Please design the floor and end walls, in one piece, of an instrument's mains controller. It carries everything inside, including a 2.7 kg transformer, and needs air slots. Indoor bench use, 150 a year.

Datum: the case's rear near corner on the bench; x forward, y across, z up.
- Cover, an inverted U: inside y 1.5 to 188.5, below z 123.5, x 0 to 375. M3 screws on both sides at (x,z) (14.5,108), (360.5,108), and x 52.5, 187.5, 322.5 at z 25.
- Feet, 13 high: M4 at x 21.5/353.5, y 28/162.
- Floor (x,y): transformer M6 (170,122); M4 earth studs x 22, y 56/92/128; M3 patterns 121×91 about (297,59), 75×61 (78,44), 44×45 (300,143), 44×29 (174,28), 58×0 (62,112), 0×24 (78,156).
- Rear (y,z): C14 inlet (163.5,38), selector Ø20 (163.5,77), DE-9 (52,104), DC-37 (52,84), socket Ø18 (52,58).
- Front: 60 mm fan (143,54), switch 19×12.7 (143,104).

The tray has to hold a heavy transformer and give the cover ten threads, and all its openings lie in flat walls. That suits 1.5 mm DC01 steel, cut by laser and bent; 150 a year pay for no press tool.

The end walls rise from the floor to z 123.2, 0.3 mm under the cover. Side flanges up to z 32 stiffen the floor along its length and take the lower cover screws at z 25. The upper screws are far above these flanges, so each end wall has a tab, 12 mm high, folded inward along the cover at either side. A relief above and below lets it bend without tearing the wall.

Sheet this thin holds too little thread, so the screws of cover, feet and boards get 4.2 and 5.4 mm holes for clinched nuts and standoffs. The heavy units have plain clearance holes. The air slots are 3 mm high on a 6 mm pitch, too narrow for a finger.

CAD program (FreeCAD, mm):

```python
"""Tray."""

import math
import FreeCAD as App
import Part
from FreeCAD import Vector

SIDES = (-1, 1)
CLEARANCE = {2: 2.4, 3: 3.4, 4: 4.5, 6: 6.6}
CLINCH_HOLE = {3: 4.2, 4: 5.4}
SHEET = 1.5
STEEL_BEND = 1.0
VENT_HEIGHT = 3
VENT_PITCH = 6
CASE_L = 375
CASE_W = 190
CASE_TOP = 125
CASE_FOOT_H = 13
WALL_SET_BACK, WALL_GAP = 3, 0.3
CASE_WALLS = (WALL_SET_BACK, CASE_L - WALL_SET_BACK)
TRAY_FLANGE_TOP, TRAY_TAB_L, TRAY_TAB_H = 32, 19, 12
UPPER_SCREW_END, UPPER_SCREW_Z, LOWER_SCREW_PITCH, LOWER_SCREW_Z = 14.5, 108, 135, 25
COVER_SCREWS = [(UPPER_SCREW_END, UPPER_SCREW_Z), (CASE_L - UPPER_SCREW_END, UPPER_SCREW_Z),
                *[(CASE_L / 2 + k * LOWER_SCREW_PITCH, LOWER_SCREW_Z) for k in (-1, 0, 1)]]
CASE_FEET = [(CASE_L / 2 + i * 166, CASE_W / 2 + j * 67) for i in SIDES for j in SIDES]
MAINS_Y, PORT_Y = 163.5, 52
INLET, SELECTOR = (MAINS_Y, 38), (MAINS_Y, 77)
SERIAL_PORT, SIGNAL_PORT, POWER_PORT = (PORT_Y, 104), (PORT_Y, 84), (PORT_Y, 58)
INLET_CUTOUT, INLET_SCREWS = (27.5, 31.5), 36  # IEC 60320 C14 with fuse drawer
SELECTOR_THREAD, SOCKET_THREAD = 20, 18
DSUB = {9: (17.9, 25), 37: (56.5, 63.5)}  # IEC 60807-3, sizes E and C: width over the male shell, distance of the posts
DSUB_HEIGHT = 9.3
CASE_VENTS = [(115, 1, 10, 180), (109, 3, 72, 180), (109, 3, 10, 32), (88, 3, 100, 138), (70, 5, 68, 138), (70, 5, 10, 36), (40, 4, 10, 138)]
FAN_HOLES = 50
CASE_FAN, MAINS_SWITCH, SWITCH_CUTOUT = (143, 54), (143, 104), (19, 12.7)  # on the front wall
CASE_FRONT_VENTS = [(CASE_FAN[1] + 4 * VENT_PITCH, 9, CASE_FAN[0] - 21, CASE_FAN[0] + 21)]
TRANSFORMER = (170, 122)
FILTER = (62, 112)
FILTER_SCREWS = 58
EARTH_STUD = (22, 128)
BOND_STUD = (22, 92)
FILTER_STUD = (22, 56)
FLOOR_STUDS = [EARTH_STUD, BOND_STUD, FILTER_STUD]
LIMITER = (78, 156)
LIMITER_SCREWS = [(0, s * 12) for s in SIDES]
CHOKE = (174, 28)
CHOKE_SCREWS = [(i * 22, j * 14.5) for i in SIDES for j in SIDES]
COOLER = (300, CASE_FAN[0])
COOLER_SIZE = (60, 52, 30)
COOLER_WALL = 7
COOLER_SCREWS = [(i * 22, j * (COOLER_SIZE[1] - COOLER_WALL) / 2) for i in SIDES for j in SIDES]


def corners(length, width, inset=4.5):
    return [(i * (length / 2 - inset), j * (width / 2 - inset)) for i in SIDES for j in SIDES]


POWER_BOARD = corners(130, 100)
PROCESSOR_BOARD = corners(84, 70)
POWER_BOARD_AT = (297, 59)
PROCESSOR_BOARD_AT = (78, 44)


def about(centre, points):
    return [(centre[0] + x, centre[1] + y) for x, y in points]


def level(z):
    return App.Placement(Vector(0, 0, z), App.Rotation())


def side(y):
    """Sketch plane with x and z; it extrudes toward -y."""
    return App.Placement(Vector(0, y, 0), App.Rotation(Vector(1, 0, 0), 90))


def end(x):
    """Sketch plane with y and z; it extrudes toward +x."""
    return App.Placement(Vector(x, 0, 0), App.Rotation(Vector(1, 1, 1), 120))


def around(middle, size):
    return middle - size / 2, middle + size / 2


def slab(xs, ys, zs):
    """A block between the given limits."""
    (x0, x1), (y0, y1), (z0, z1) = sorted(xs), sorted(ys), sorted(zs)
    return Part.makeBox(x1 - x0, y1 - y0, z1 - z0, Vector(x0, y0, z0))


def folded(plane, points, width, t=SHEET, radius=STEEL_BEND):
    """Bent sheet: the points are the corners of its middle line."""
    points = [Vector(x, y, 0) for x, y in points]
    ways = [(b - a).normalize() for a, b in zip(points, points[1:])]
    r = radius + t / 2
    skins, starts, stops = [], [], []
    for s in SIDES:
        shifts = [Vector(0, 0, 1).cross(way) * (s * t / 2) for way in ways]
        start = points[0] + shifts[0]
        starts.append(start)
        edges = []
        for i, corner in enumerate(points[1:-1]):
            centre = corner + (ways[i + 1] - ways[i]) * r
            a = corner - ways[i] * r + shifts[i]
            b = corner + ways[i + 1] * r + shifts[i + 1]
            middle = centre + (corner - centre).normalize() * (a - centre).Length
            edges += [Part.LineSegment(start, a).toShape(), Part.Arc(a, middle, b).toShape()]
            start = b
        stop = points[-1] + shifts[-1]
        edges.append(Part.LineSegment(start, stop).toShape())
        stops.append(stop)
        skins.append(edges)
    right, left = skins
    outline = Part.Wire([
        *right,
        Part.LineSegment(stops[0], stops[1]).toShape(),
        *reversed(left),
        Part.LineSegment(starts[1], starts[0]).toShape()])
    return Part.Face(outline).extrude(Vector(0, 0, width)).transformed(plane.toMatrix())


def prism(points, radius=0.0):
    """A sheet-thick plate with round upright corners."""
    points = [Vector(x, y, 0) for x, y in points]
    plate = Part.Face(Part.makePolygon(points + points[:1])).extrude(Vector(0, 0, SHEET))
    if radius:
        plate = plate.makeFillet(radius, [e for e in plate.Edges if e.BoundBox.ZLength > SHEET / 2])
    return plate


def rectangle(centre, length, width, radius=0.0):
    x, y = length / 2, width / 2
    return prism(about(centre, [(-x, -y), (x, -y), (x, y), (-x, y)]), radius)


def circles(points, d, depth=SHEET):
    return [Part.makeCylinder(d / 2, depth, Vector(x, y, 0)) for x, y in points]


def slot(start, stop, y, height):
    r = height / 2
    x0, x1 = start + r, stop - r
    outline = Part.Wire([
        Part.LineSegment(Vector(x0, y - r, 0), Vector(x1, y - r, 0)).toShape(),
        Part.Arc(Vector(x1, y - r, 0), Vector(stop, y, 0), Vector(x1, y + r, 0)).toShape(),
        Part.LineSegment(Vector(x1, y + r, 0), Vector(x0, y + r, 0)).toShape(),
        Part.Arc(Vector(x0, y + r, 0), Vector(start, y, 0), Vector(x0, y - r, 0)).toShape()])
    return Part.Face(outline).extrude(Vector(0, 0, SHEET))


def vents(fields, height=VENT_HEIGHT):
    return [slot(start, stop, upper - k * VENT_PITCH, height)
            for upper, rows, start, stop in fields for k in range(rows)]


def pair(centre, distance):
    return about(centre, [(s * distance / 2, 0) for s in SIDES])


def fan_holes(centre):
    return about(centre, corners(FAN_HOLES, FAN_HOLES, 0))


def d_shape(centre, width, height):
    """The D of a D-sub, wide side up."""
    x, y = (width + 0.6) / 2, height / 2
    low = x - height / math.tan(math.radians(80))
    return prism(about(centre, [(-low, -y), (low, -y), (x, y), (-x, y)]), min(2.4, height / 3))


def dsub_cutout(centre, pins):
    width, posts = DSUB[pins]
    return [d_shape(centre, width + 0.6, DSUB_HEIGHT + 0.7)] + circles(pair(centre, posts), 3.2)


def cut_from(shape, plane, tools):
    return shape.cut([tool.transformed(plane.toMatrix()) for tool in tools])


CASE_STANDOFFS = about(POWER_BOARD_AT, POWER_BOARD) + about(PROCESSOR_BOARD_AT, PROCESSOR_BOARD)
FLOOR_SCREWS = pair(FILTER, FILTER_SCREWS) + about(COOLER, COOLER_SCREWS) + about(LIMITER, LIMITER_SCREWS) + about(CHOKE, CHOKE_SCREWS)

t, reach = SHEET / 2, SHEET + STEEL_BEND
(rear, front), floor, top = CASE_WALLS, CASE_FOOT_H + t, CASE_TOP - SHEET - WALL_GAP
flat, skin = SHEET + reach, SHEET + t

tray = folded(side(CASE_W - flat), [(rear + t, top), (rear + t, floor), (front - t, floor), (front - t, top)], CASE_W - 2 * flat)
tray = tray.fuse(folded(end(rear + 2 * reach), [(skin, TRAY_FLANGE_TOP), (skin, floor), (CASE_W - skin, floor), (CASE_W - skin, TRAY_FLANGE_TOP)], front - rear - 4 * reach)).removeSplitter()
for wall, inward in ((rear, 1), (front, -1)):
    # the walls widen to the cover, and a tab in a relief takes each upper screw
    height = top - CASE_FOOT_H - 2 * reach
    panel = rectangle((CASE_W / 2, top - height / 2), CASE_W - 2 * (SHEET + WALL_GAP), height, 1.5)
    tray = tray.fuse(panel.transformed(end(min(wall, wall + inward * SHEET)).toMatrix())).removeSplitter()
    tray = tray.cut([slab((wall, wall + inward * SHEET), ys, around(UPPER_SCREW_Z, TRAY_TAB_H + 2 * SHEET))
                     for ys in ((0, flat + 1), (CASE_W - flat - 1, CASE_W))])
    x, tip = wall + inward * t, wall + inward * TRAY_TAB_L
    tabs = folded(level(UPPER_SCREW_Z - TRAY_TAB_H / 2), [(tip, skin), (x, skin), (x, CASE_W - skin), (tip, CASE_W - skin)], TRAY_TAB_H)
    tray = tray.fuse(tabs).removeSplitter()

tray = cut_from(tray, end(rear), [
    *vents(CASE_VENTS),
    rectangle(INLET, *INLET_CUTOUT, 2),
    *circles(pair(INLET, INLET_SCREWS), CLEARANCE[3]),
    *circles([SELECTOR], SELECTOR_THREAD + 0.2),
    *circles([POWER_PORT], SOCKET_THREAD + 0.2),
    *dsub_cutout(SERIAL_PORT, 9),
    *dsub_cutout(SIGNAL_PORT, 37)])
tray = cut_from(tray, end(front - SHEET), [
    *vents(CASE_FRONT_VENTS),
    *circles(fan_holes(CASE_FAN), CLEARANCE[3]),
    rectangle(MAINS_SWITCH, *SWITCH_CUTOUT)])
tray = cut_from(tray, side(CASE_W), circles(COVER_SCREWS, CLINCH_HOLE[3], CASE_W))
tray = cut_from(tray, level(CASE_FOOT_H), [
    *circles(CASE_FEET, CLINCH_HOLE[4]),
    *circles(CASE_STANDOFFS, CLINCH_HOLE[3]),
    *circles(FLOOR_STUDS, 4),
    *circles([TRANSFORMER], CLEARANCE[6]),
    *circles(FLOOR_SCREWS, CLEARANCE[3])])

result = tray.removeSplitter()
Part.show(result)
```
